- Job: close the gap between two posts at the back of a machining centre, so that nobody can reach the column that parks in front of it.
- Posts: square tubes of 140 mm with 10 mm outer corner radii, 245 mm apart.
- Below: the flat top of a beam, taken as zero height. Above: another beam, whose underside is at 1,805 mm.
- A 4 mm air line passes from back to front 8 mm under the upper beam, and must stay free.
- Load: a person leaning on it, 250 N at mid-width.
- Needed: 40 a year, for a dry workshop.

This is a flat closing plate, so I cut it by laser from 2 mm DC01 sheet, 245 x 1,787 mm, and weld it to the posts and the lower beam.

Taking only a strip as long as the gap is wide, 250 N at mid-width gives 250 x 245 / 4 = 15.3 N m. That strip's section modulus is 245 x 2² / 6 = 163 mm³, so the stress is 94 MPa. The rest of the sheet and the welded edges lower it.

The sheet stops 18 mm short of the upper beam. The air line passes through that slot, which is too narrow for a hand.

Its rear face lies 10 mm in from the backs of the posts, where their corner radius ends and the flat side begins. That is the furthest back it can stand and still meet a flat face. No folds are needed, because three edges are held.

The model, in CadQuery:

```python
"""Infill sheet. Closes the bay behind the parked column; z = 0 lies 75 mm above the lower beam's top"""

import cadquery as cq

POST_W, POST_WALL = 140, 5
BASE_Z = (-175, -75)
POST_X, POST_Y = (-115, 2475, 2860), (15, 155)
INFILL_Y, INFILL_TOP = POST_Y[1] - 2 * POST_WALL, 1712
COVER_T = 2


def span(pair):
    return pair[1] - pair[0]


def block(x, y, z):
    return (
        cq.Workplane("XY", origin=(x[0], y[0], z[0]))
        .box(span(x), span(y), span(z), centered=False)
    )


result = block((POST_X[1] + POST_W / 2, POST_X[2] - POST_W / 2), (INFILL_Y - COVER_T, INFILL_Y), (BASE_Z[1], INFILL_TOP))
```
